Two feet a year are needed to carry the sensor head of a sewer float, one on each side. Each foot joins an upright cheek to a frame rail. Distances are from the float's middle plane, and along it from the head's pivot. The cheek stands between 28 and 40 mm, with M6 threads in its lower edge at 34 mm, 35 mm ahead and aft. The rail's flat top runs from 70 mm to an upright at 107 mm, and has 6.6 mm holes at 88 mm, 61 mm ahead and aft. A swinging arm needs the space within 15 mm of the middle. The pivot is 83 mm above the rail's top. If the arm is dropped on dry ground, it pushes one cheek aft with 0.8 kN at that height; the cheeks are tied together, so that both feet can share this.

The foot bridges a gap between two lines of screws, so a flat plate does the job. I cut it from 6 mm aluminium, with four 6.6 mm holes.

The drop sets the thickness. Shared equally, it tips each cheek with 0.4 kN × 83 mm = 33 N m, which pulls up at one screw and presses down at the other with 0.47 kN. The upward pull acts 54 mm inboard of the rail's bolt. Beside the window, 27.4 mm of plate remain at the bolt hole, so bending there is about 160 MPa, against a yield of 240. One foot alone would yield, so a drop test must prove the sharing.

The plate widens from 104 mm at the cheek to 140 mm over the rail. It starts 24 mm from the middle, clear of the arm, and ends at 105 mm, 2 mm short of the rail's upright. A 76 × 44 mm window takes out 53 g.

The model, in build123d:

```python
"""Head foot."""

from build123d import *

FRAME_W = 220
RAIL = 40
CHEEK_T, CHEEK_Y = 12, 40  # to the outer face
CHEEK_FORE = 52
FOOT_L, FOOT_T, FOOT_OUT, FOOT_PITCH, FOOT_BOLT_Y, CHEEK_PITCH = 140, 6, 105, 122, 88, 70
FOOT_WINDOW = (76, 44)
FOOT_WINDOW_Y = 70
CHEEK_MID = CHEEK_Y - CHEEK_T / 2
CLEAR = {3: 3.4, 4: 4.5, 5: 5.5, 6: 6.6, 10: 11}
UP = (0, 0, 1)
ON_BASE = (Align.CENTER, Align.CENTER, Align.MIN)


def outline(corners, plane=Plane.XY):
    """A sketch through (x, y) or (x, y, corner radius)."""
    with BuildSketch(plane) as flat:
        Polygon(*[c[:2] for c in corners], align=None)
        for c in corners:
            if len(c) > 2:
                fillet(flat.vertices().sort_by_distance((c[0], c[1], 0))[0], c[2])
    return flat.sketch


FOOT_HOLES = [(k * pitch / 2, y) for k in (-1, 1) for pitch, y in ((CHEEK_PITCH, CHEEK_MID), (FOOT_PITCH, FOOT_BOLT_Y))]

inner, shoulder = CHEEK_Y - CHEEK_T - 4, FRAME_W / 2 - RAIL
with BuildPart() as foot:
    half = [(CHEEK_FORE, inner, 3), (FOOT_L / 2, shoulder, 3), (FOOT_L / 2, FOOT_OUT, 3)]
    extrude(outline(half + [(-x, y, r) for x, y, r in half[::-1]]), FOOT_T, dir=UP)
    with Locations(*FOOT_HOLES):
        Cylinder(CLEAR[6] / 2, FOOT_T, align=ON_BASE, mode=Mode.SUBTRACT)
    with BuildSketch():
        with Locations((0, FOOT_WINDOW_Y)):
            RectangleRounded(*FOOT_WINDOW, 10)
    extrude(amount=FOOT_T, mode=Mode.SUBTRACT)

result = foot.part
```
